This plate closes a mobile robot's base and carries the pedestal of its roller deck. Datum: midway between the drive wheels, on the plate's underside; x right, y rear, mm.

- It stands on four posts with M8 threads at (±95, -60) and (±95, 232).
- The pedestal's feet stand at (±77.5, ±175), with M8 screws at (±77.5, ±213) and 6 mm dowels at (77.5, 228) and (-77.5, -228).
- Foot load: 147 N each. A blow on a stop button brings one side's feet to 450 N.
- Access from above to fuses and plugs: x ±150, y 50 to 150, and x ±45 back to y 225.
- The rear cover ends under it: 480 wide, rear face at y 275, corners R90.
- Cover screws, M4, at (±224, 56) and (±224, 160).
- M4 threads for panels and electrics: (±80, ±248), (±180, ±120), (±158, -125), (±158, 5), (0, -154), (0, -228).
- Mass: 6.5 kg at most.
- 150 a year.

The front feet stand 115 mm ahead of the front posts, so the plate works as a cantilever. A 450 N foot gives 450 x 0.115 = 52 Nm at the post. The access window then leaves a strip 72 mm wide on each side, less a 5.2 mm screw hole. About 31 Nm reaches that section: in 10 mm plate, 28 MPa. 6061-T6 yields at over 240 MPa, and the thickness keeps the deck from nodding.

Ten millimetres also give the M8 threads eight turns, so the pedestal needs no nuts beneath. The post screws are countersunk, to leave the top flat. Two reamed holes at opposite corners hold the dowels that guide the pedestal back to its place after a repair.

The outline is laser-cut flush with the cover, and its front corners are rounded to R135. Holes are then drilled, tapped and reamed. The outline and window have a 0.5 mm chamfer on both faces, because hands and leads pass there.

CAD program (CadQuery, mm):

```python
"""Top plate."""

import cadquery as cq

SIDES = (1, -1)
QUARTERS = [(1, -1), (-1, -1), (1, 1), (-1, 1)]
HALF_W, HALF_L = 240, 275
FRONT_R, REAR_R = 135, 90
TOP_T = 10
CLEAR = {3: 3.4, 4: 4.5, 5: 5.5, 6: 6.6, 8: 9}  # clearance holes, ISO 273
LOOSE = 5.2  # for an M4 screw whose place depends on a bend or a weld
SINK = 2.24  # countersink over thread diameter, ISO 10642
PLATE_EDGE = 0.5
CLIP_HOLE = 16
POSTS = [(sx * 95, y) for sx in (1, -1) for y in (-60, 232)]
TOP_WINDOW = [(168, 46), (168, 152), (50, 152), (50, 230)]  # its right half, over all fuses and plugs
DECK_TRAY = (290, 170, 20)
DECK_TRAY_Y = -60
DECK_TRAY_SCREWS = [(sx * (DECK_TRAY[0] / 2 + 13), DECK_TRAY_Y + y) for sx in (1, -1) for y in (-65, 65)]
EAR = 6
SONAR_CONTROLLER, SONAR_CONTROLLER_AT = (100, 62, 28), (0, -191)  # on the top plate, between the frame's front feet
PED_X = 200
PED_Y = 268
PANEL_SCREW = 20
END_SCREW_X, SIDE_SCREW_Y = 80, 120
DECK_SCREW_Y = 213
DOWEL_Y = 228
DOWEL_D = 6
ROLLER_PITCH = 77.5
FRAME_X = ROLLER_PITCH  # the deck's screws lie between two rollers


def unit_holes(size, centre=(0, 0)):
    return [(centre[0], centre[1] + s * (size[1] / 2 + EAR)) for s in SIDES]


DECK_SCREWS = [(sx * FRAME_X, sy * DECK_SCREW_Y) for sx, sy in QUARTERS]
FRAME_DOWELS = [(s * FRAME_X, s * DOWEL_Y) for s in SIDES]
PANEL_SCREWS = [(sx * END_SCREW_X, sy * (PED_Y - PANEL_SCREW)) for sx, sy in QUARTERS] + [(sx * (PED_X - PANEL_SCREW), sy * SIDE_SCREW_Y) for sx, sy in QUARTERS]
SONAR_CONTROLLER_SCREWS = unit_holes(SONAR_CONTROLLER, SONAR_CONTROLLER_AT)
REAR_CLIPS = [(s * (HALF_W - CLIP_HOLE), y) for s in SIDES for y in (56, 160)]


def make_top_plate(edge=PLATE_EDGE):
    window = (
        cq.Workplane("XY")
        .polyline([(s * x, y) for s in SIDES for x, y in TOP_WINDOW[::s]])
        .close()
        .extrude(TOP_T)
        .edges("|Z")
        .fillet(8)
    )
    plate = (
        cq.Workplane("XY")
        .rect(2 * HALF_W, 2 * HALF_L)
        .extrude(TOP_T)
        .edges("|Z and <Y")
        .fillet(FRONT_R)
        .edges("|Z and >Y")
        .fillet(REAR_R)
        .cut(window)
    )
    if edge:
        plate = plate.faces("|Z").edges().chamfer(edge)
    return (
        plate.faces(">Z")
        .workplane(origin=(0, 0, TOP_T))
        .pushPoints(DECK_SCREWS)
        .hole(8)
        .pushPoints(FRAME_DOWELS)
        .hole(DOWEL_D)
        .pushPoints(PANEL_SCREWS + DECK_TRAY_SCREWS + SONAR_CONTROLLER_SCREWS)
        .hole(4)
        .pushPoints(REAR_CLIPS)
        .hole(LOOSE)
        .pushPoints(POSTS)
        .cskHole(CLEAR[8], SINK * 8, 90)
    )


result = make_top_plate()
```
